- Shaft of a 2,500 r/min servo motor. Stations are from the mounting face, plus rearward.
- Output: 22 h6, tip at -57, M6 end thread. A hub sits from -47.5 to -23.5 on a 6 x 6 x 25 key.
- Loads: 18 N m peak; 490 N radially at -55; 200 N axially either way.
- Seal, 25 bore, between -6 and +1.
- Front bearing 25 bore, +4 to +19, fixed both ways. Rear bearing 20 bore, +113.5 to +127.5, pushed forward by 245 N.
- Rotor: rings and cores of 36 bore fill +29 to +102 and are pressed on from the rear, with a 10 x 8 x 56 key centred at +65.5.
- Encoder: 9 mm hollow shaft from +139 to +155, held by an M4 screw. A flat 4 from the axis must line up with the rotor's key.
- 5,000 a year.

The rotor's parts, the rear bearing and the encoder go on from the rear, so the diameters fall that way from a 39 mm stop at +26 to +29: 36, 26, 20, 14 and 9. In front of the stop a 31 mm shoulder backs the front bearing, and a circlip groove at +2.7 holds it from the other side.

Bending is highest at the relief behind the front bearing, 24.4 mm across: 31 N m / 1,426 mm³ = 22 MPa, and about as much at the circlip's groove. Plain C45 is ample.

It is turned from bar between chuck and centre; the countersunk mouths of both end threads serve as centres. They are 60° cones, 0.87 deep and 7 and 5 mm across, to fit a 60° centre; in 90° cones of the same width, 0.5 deep, it would bear only on the thread's edge. Seats, seal track and tail are then ground. Reliefs of 0.3 mm at the shoulders let the wheel run out. The output has none, only a 0.8 fillet at -18; there the wheel stops short of the fillet, behind the hub. Bearing seats are 0.01 over size and the rotor seat 0.04, for press fits.

Both keyways and the encoder's flat lie on one side, so the flat shows where the magnets stand.

CAD program (CadQuery, mm):

```python
"""Shaft."""

import cadquery as cq

LEAD_IN = 0.5
FRONT_BEARING, FRONT_BEARING_AT = (25, 52, 15), 4  # 6205: bore, outside, width
BORE_CLIP_AT = FRONT_BEARING_AT + FRONT_BEARING[2]
REAR_BEARING, REAR_BEARING_AT = (20, 47, 14), 113.5  # 6204: bore, outside, width
STACK_AT, SHEET_T, SHEETS = 34, 0.5, 126
STACK_L = SHEET_T * SHEETS
CORE_SEAT_D = 36
CORE_L = STACK_L / 2
CORE_PRESS = 0.04
BALANCE_T = 5
CORE_KEY = (10, 8, 56)
CORE_KEY_DEPTH = 5
TIP_AT, SHAFT_D, SHAFT_PLAY, COLLAR_AT, COLLAR_D = -57, 22, 0.01, -18, 24.95
KEY = (6, 6, 25)
KEY_AT = -34.5
KEY_DEPTH = 3.5
BEARING_PRESS, SHAFT_FILLET, RELIEF_W, RELIEF_DEPTH = 0.01, 0.8, 2, 0.3  # k5 seats
SHAFT_CLIP_GROOVE_D = 23.9
SHAFT_CLIP_GROOVE_W = 1.3
SHAFT_CLIP_AT = FRONT_BEARING_AT - SHAFT_CLIP_GROOVE_W
FRONT_SHOULDER_D, STOP_D, STOP_L, REAR_SHOULDER_D, NECK_D = 31, 39, 3, 26, 14
TAIL_AT, TAIL_D, TAIL_END, TAIL_PLAY = 139, 9, 155, 0.01
TAIL_FLAT, TAIL_FLAT_L = 4, 12  # in line with the cores' key, it clocks the encoder to the magnets
TIP_M, TIP_THREAD, TAIL_M, TAIL_THREAD = 6, 22, 4, 10.5
PITCH = {3: 0.5, 4: 0.7, 6: 1, 8: 1.25}


def pilot_depth(m, thread):
    """A blind hole is drilled three pitches deeper than its thread."""
    return thread + 3 * PITCH[m]


def blind_thread(m, thread, mouth=0.0):
    """A tapped hole down from Z = 0, with its pilot hole and a mouth countersunk at 60°."""
    pilot, bottom = (m - PITCH[m]) / 2, -pilot_depth(m, thread)
    top = [(m / 2 + mouth, 0), (m / 2, -mouth * 3 ** 0.5)] if mouth else [(m / 2, 0)]
    points = [(0, 0), *top, (m / 2, -thread), (pilot, -thread), (pilot, bottom), (0, bottom)]
    return cq.Workplane("XZ").polyline(points).close().revolve(360, (0, 0), (0, 1))


def shaft_steps():
    """The shaft from its tip to its tail: diameter, the station where it ends, and whether it is ground."""
    stop = STACK_AT - BALANCE_T
    return [(SHAFT_D - SHAFT_PLAY, COLLAR_AT, True), (COLLAR_D, SHAFT_CLIP_AT, True), (FRONT_BEARING[0] + BEARING_PRESS, BORE_CLIP_AT, True),
            (FRONT_SHOULDER_D, stop - STOP_L, False), (STOP_D, stop, False), (CORE_SEAT_D + CORE_PRESS, STACK_AT + STACK_L + BALANCE_T + 1, True), (REAR_SHOULDER_D, REAR_BEARING_AT, False),
            (REAR_BEARING[0] + BEARING_PRESS, REAR_BEARING_AT + REAR_BEARING[2] + 1, True), (NECK_D, TAIL_AT, False), (TAIL_D - TAIL_PLAY, TAIL_END, True)]


def shaft_grooves():
    """The circlip's groove, then a relief at the shoulder of each ground seat behind it: diameter, from, to."""
    relieved = [(FRONT_BEARING[0], BORE_CLIP_AT - RELIEF_W), (CORE_SEAT_D, STACK_AT - BALANCE_T), (REAR_BEARING[0], REAR_BEARING_AT), (TAIL_D, TAIL_AT)]
    return [(SHAFT_CLIP_GROOVE_D, SHAFT_CLIP_AT, FRONT_BEARING_AT), *[(d - 2 * RELIEF_DEPTH, start, start + RELIEF_W) for d, start in relieved]]


def stepped_outline(steps, start):
    """Half the section of a stepped shaft: each outer edge has a lead-in, each root a fillet."""
    radius = steps[0][0] / 2
    outline = cq.Workplane("XZ").moveTo(0, start).lineTo(radius - LEAD_IN, start).lineTo(radius, start + LEAD_IN)
    for (d, end, _), (following, *_) in zip(steps, steps[1:]):
        r, then = d / 2, following / 2
        if abs(then - r) < LEAD_IN:
            outline = outline.lineTo(r, end).lineTo(then, end)
        elif then > r:
            outline = (
                outline.lineTo(r, end - SHAFT_FILLET)
                .tangentArcPoint((r + SHAFT_FILLET, end), relative=False)
                .lineTo(then - LEAD_IN, end)
                .lineTo(then, end + LEAD_IN)
            )
        else:
            outline = (
                outline.lineTo(r, end - LEAD_IN)
                .lineTo(r - LEAD_IN, end)
                .lineTo(then + SHAFT_FILLET, end)
                .tangentArcPoint((then, end + SHAFT_FILLET), relative=False)
            )
    radius, end = steps[-1][0] / 2, steps[-1][1]
    return outline.lineTo(radius, end - LEAD_IN).lineTo(radius - LEAD_IN, end).lineTo(0, end).close()


part = stepped_outline(shaft_steps(), TIP_AT).revolve(360, (0, 0), (0, 1))

for d, start, end in shaft_grooves():
    part = part.cut(cq.Workplane("XY", origin=(0, 0, start)).circle(STOP_D).circle(d / 2).extrude(end - start))

for (width, height, length), floor, middle in ((KEY, SHAFT_D / 2 - KEY_DEPTH, KEY_AT), (CORE_KEY, CORE_SEAT_D / 2 - CORE_KEY_DEPTH, STACK_AT + CORE_L)):  # keyways
    part = part.cut(cq.Workplane("XZ", origin=(0, -floor, middle)).slot2D(length, width, 90).extrude(height))

part = part.cut(
    cq.Workplane("XY", origin=(0, -TAIL_FLAT - TAIL_D, TAIL_END - TAIL_FLAT_L))
    .box(TAIL_D, TAIL_D, TAIL_FLAT_L, centered=(True, False, False))
)

# the mouths of the end threads serve as centres
part = part.cut(blind_thread(TIP_M, TIP_THREAD, LEAD_IN).rotate((0, 0, 0), (1, 0, 0), 180).translate((0, 0, TIP_AT)))
part = part.cut(blind_thread(TAIL_M, TAIL_THREAD, LEAD_IN).translate((0, 0, TAIL_END)))

result = part
```
